A removable lid is needed for the wiring room at the back of an electric motor, 5,000 a year. The room opens in a flat bare-metal face: a circle of 42.1 mm radius, with a bay at the top 62 mm wide that reaches 42.3 mm above the centre. Four M3 threads lie at (±44, 16) and (±45, -13) from that centre. A turning shaft tail stands 2.5 mm out of the face, and the lid may reach 10 mm behind it. A 2 mm silicone sponge gasket, 3 mm wide, runs round the opening and seals when squeezed by about a third. The lid must keep dust out, carry earth through its seat, stand 100 C and be taken off for service.

The squeeze should not depend on the fitter's hand, so metal pads under the four screw ears bear on the face and stop the lid at 1.3 mm. The 2 mm sponge is then pressed by 35%. Left bare, the pads also earth the lid.

I die-cast it in A380, which forms pads, lip and dome in one shot; only the 3.4 mm screw holes are drilled. A lip 2 mm deep follows the opening and its bay with 0.2 mm of play. It centres the lid, keeps the gasket on its land and enters one way only, as do the unevenly spaced screws. The dome rises to 7 mm with a 2.3 mm wall, leaving 2.2 mm beyond the shaft's tail.

The model, in FreeCAD:

```python
"""Rear cover."""

import math
import FreeCAD as App
import Part
from FreeCAD import Vector

shield_end = 194
motor_end = 201
lead_in = 0.5
room_r, room_half, room_top = 42.1, 31, 42.3
cover_screws = [(u * x, y) for u in (1, -1) for x, y in ((44, 16), (45, -13))]  # they line up one way only
gasket_gap = 1.3
gasket_w = 3.05
cover_t, cover_ear_r, cover_lip_h, cover_lip_t, cover_play = 2.3, 3.2, 2, 2, 0.2


def polar(r, angle):
    return Vector(r * math.cos(angle), r * math.sin(angle), 0)


def outline(arcs, z):
    """A closed outline at height z through arcs (centre, radius, start, end), with lines across the gaps."""
    edges = []
    for i, (centre, r, start, end) in enumerate(arcs):
        first, middle, last = [centre + polar(r, a) for a in (start, (start + end) / 2, end)]
        edges.append(Part.Arc(first, middle, last).toShape())
        centre, r, start, end = arcs[(i + 1) % len(arcs)]
        following = centre + polar(r, start)
        if last.distanceToPoint(following) > 1e-4:
            edges.append(Part.LineSegment(last, following).toShape())
    wire = Part.Wire(edges)
    wire.translate(Vector(0, 0, z))
    return wire


def half_section(points):
    """An outline of (radius, z) or (radius, z, fillet), to be revolved about z."""
    places = [Vector(p[0], 0, p[1]) for p in points]
    edges = []
    here = places[-1]
    for i, p in enumerate(points):
        corner = places[i]
        if len(p) == 3:
            r = p[2]
            back = (places[i - 1] - corner).normalize()
            ahead = (places[(i + 1) % len(places)] - corner).normalize()
            half = back.getAngle(ahead) / 2
            enter = corner + back * (r / math.tan(half))
            leave = corner + ahead * (r / math.tan(half))
            middle = corner + (back + ahead).normalize() * (r / math.sin(half) - r)
            edges.append(Part.LineSegment(here, enter).toShape())
            edges.append(Part.Arc(enter, middle, leave).toShape())
            here = leave
        else:
            edges.append(Part.LineSegment(here, corner).toShape())
            here = corner
    return Part.Face(Part.Wire(edges))


def room_outline(z, grow=0, ears=(), ear_r=0):
    """The wiring room's mouth: round, with a bay at the top, and ears if any."""
    pi = math.pi
    fillet = 2
    r, half, top = room_r + grow, room_half + grow, room_top + grow
    corner_r = max(2.5 + grow, 1)
    reach = r + fillet  # from the middle to the fillets' centres
    bay_x = half + fillet
    bay_y = math.sqrt(reach ** 2 - bay_x ** 2)
    bay = math.atan2(bay_y, bay_x)

    # the bay, from right to left
    arcs = [
        (Vector(bay_x, bay_y, 0), fillet, bay + pi, pi),
        (Vector(half - corner_r, top - corner_r, 0), corner_r, 0, pi / 2),
        (Vector(corner_r - half, top - corner_r, 0), corner_r, pi / 2, pi),
        (Vector(-bay_x, bay_y, 0), fillet, 0, -bay),
    ]

    # the round, with the ears on the way
    angle = pi - bay
    places = [((math.atan2(y, x) - pi / 2) % (2 * pi) + pi / 2, math.hypot(x, y)) for x, y in ears]
    for way, d in sorted(places):
        ear_reach = ear_r + fillet
        b = math.acos((reach ** 2 + d ** 2 - ear_reach ** 2) / (2 * reach * d))
        c = math.acos((ear_reach ** 2 + d ** 2 - reach ** 2) / (2 * ear_reach * d))
        arcs += [
            (Vector(0, 0, 0), r, angle, way - b),
            (polar(reach, way - b), fillet, way + pi - b, way + c),
            (polar(d, way), ear_r, way + pi + c, way + 3 * pi - c),
            (polar(reach, way + b), fillet, way - c, way + b - pi),
        ]
        angle = way + b
    arcs.append((Vector(0, 0, 0), r, angle, 2 * pi + bay))
    return outline(arcs, z)


def cover_outline(z, grow=0):
    return room_outline(z, gasket_w + grow, cover_screws, cover_ear_r + grow)


def cast_rear_cover():
    back, top = gasket_gap + cover_t, motor_end - shield_end
    dome, inside = room_r - cover_play, -cover_play - cover_lip_t
    axis = Vector(0, 0, 1)
    casting = Part.makeLoft([cover_outline(z, g) for z, g in ((gasket_gap, 0), (back, -0.15))], True, True)
    # the lip follows the room and its bay: it seats one way only, and keeps the gasket on its land
    lip = Part.makeLoft([room_outline(z, g - cover_play) for z, g in ((-cover_lip_h, -lead_in), (lead_in - cover_lip_h, -0.1), (gasket_gap, 0))], True, True)
    casting = casting.fuse(lip).removeSplitter()
    room = Part.makeLoft([room_outline(z, inside + g) for z, g in ((-cover_lip_h - 1, 0), (gasket_gap, -0.35))], True, True)
    casting = casting.cut(room)
    # dome
    outer = half_section([(0, back - 0.5), (dome, back - 0.5), (dome - 3, top, 2), (0, top)])
    casting = casting.fuse(outer.revolve(Vector(0, 0, 0), axis, 360)).removeSplitter()
    inner = half_section([(0, 0), (dome - 2.6, 0), (dome - 2.8, gasket_gap + 0.5), (dome - 4.2, top - cover_t, 2), (0, top - cover_t)])
    casting = casting.cut(inner.revolve(Vector(0, 0, 0), axis, 360))
    # pads under the ears set the gasket's squeeze
    middle = Part.makeCylinder(math.hypot(*cover_screws[0]) - 0.4, gasket_gap)
    pads = [Part.makeCylinder(cover_ear_r - 0.05, gasket_gap, Vector(x, y, 0)).cut(middle) for x, y in cover_screws]
    return casting.multiFuse(pads).removeSplitter()


cover = cast_rear_cover()
for x, y in cover_screws:
    cover = cover.cut(Part.makeCylinder(3.4 / 2, 10, Vector(x, y, -cover_lip_h)))

result = cover.removeSplitter()
Part.show(result)
```
